Two doors close the belly opening of a rescue drone, one to each side of the centre line, and swing down 124° to let a box out. The whole opening is 395 mm long and reaches 137 mm to each side; from its front edge and the centre line, each door's hinge axis lies 133 mm out and 1.5 mm above the belly face, with hinge lugs 12.6 mm wide at 171.5 and 281.5 mm, and the stops that it shuts against are 3 mm above the belly face. Each door hangs on two arms, one in each lug, whose feet, 24 mm along the hinge and 19 mm across, are bonded to its upper face; its actuator turns the left door by the front arm and the right door by the rear one. Suction may reach 200 Pa in flight, the actuator holds 1.2 N m, and eight doors a year are wanted, preferably one pattern for both sides.

A flat panel does the whole job, so I cut it by laser from 3 mm aluminium sheet, 6061-T6, deburr it and paint it, all but the seats of the arms, which are roughened for the bond. Plywood is lighter but too soft, as the last sum shows. That thickness fills the space between belly face and stops exactly. It also puts the hinge axis in the middle of the sheet, so the same panel turned over serves the other side.

The panel is 135.6 × 392 mm, which leaves 1.5 mm at each end and 0.8 mm between the doors. Two notches, 15 mm wide and 8 mm deep, clear the hinge lugs by 1.2 mm on each side.

At 200 Pa the suction is 10.6 N, acting 65 mm from the hinge: 0.69 N m, within the actuator's 1.2 N m. Corners have a 2 mm radius.

In plywood the panel twists too far. On the right door 268 mm of it reach forward from the driven arm, and each metre of length brings 1.76 N m of suction moment. With a shear modulus of 0.65 GPa the panel's torsional stiffness is 0.79 N m², so it twists by 1.76 × 0.268² / (2 × 0.79) = 0.08 rad, and its front inner corner sags about 11 mm into the airstream. Aluminium has a shear modulus of 26 GPa, 40 times as much, which brings the sag down to about 0.3 mm. A door weighs 0.43 kg instead of plywood's 0.11 kg, which adds 0.64 kg to the drone; suction and weight together load the actuator with 0.96 N m, still within its 1.2 N m.

The model, in build123d:

```python
"""Door. The left one; the right is the same panel turned over.

x runs left from the centre line, z up from the belly face, and y aft from a point 174.5 mm behind the opening's front edge.
"""

from build123d import *

CUT = Mode.SUBTRACT
BELLY = -282
DOOR_Y = (-173, 219)
DOOR_T = 3  # aluminium sheet; plywood twists too far
DOOR_EDGE = 136
DOOR_HINGE = (133, BELLY + DOOR_T / 2)
HINGE_YS = (-3, 107)


def span(middle, width):
    return middle - width / 2, middle + width / 2


def window(x, y, radius):
    """Cuts a rounded window out of the open sketch."""
    with Locations((sum(x) / 2, sum(y) / 2)):
        RectangleRounded(abs(x[1] - x[0]), abs(y[1] - y[0]), radius, mode=CUT)


with BuildPart() as door:
    with BuildSketch():
        with Locations(((DOOR_EDGE + 0.4) / 2, sum(DOOR_Y) / 2)):
            RectangleRounded(DOOR_EDGE - 0.4, DOOR_Y[1] - DOOR_Y[0], 2)
        for y in HINGE_YS:
            window(span(DOOR_HINGE[0] + 4, 18), span(y, 15), 1.5)
    extrude(amount=DOOR_T)

result = door.part
```
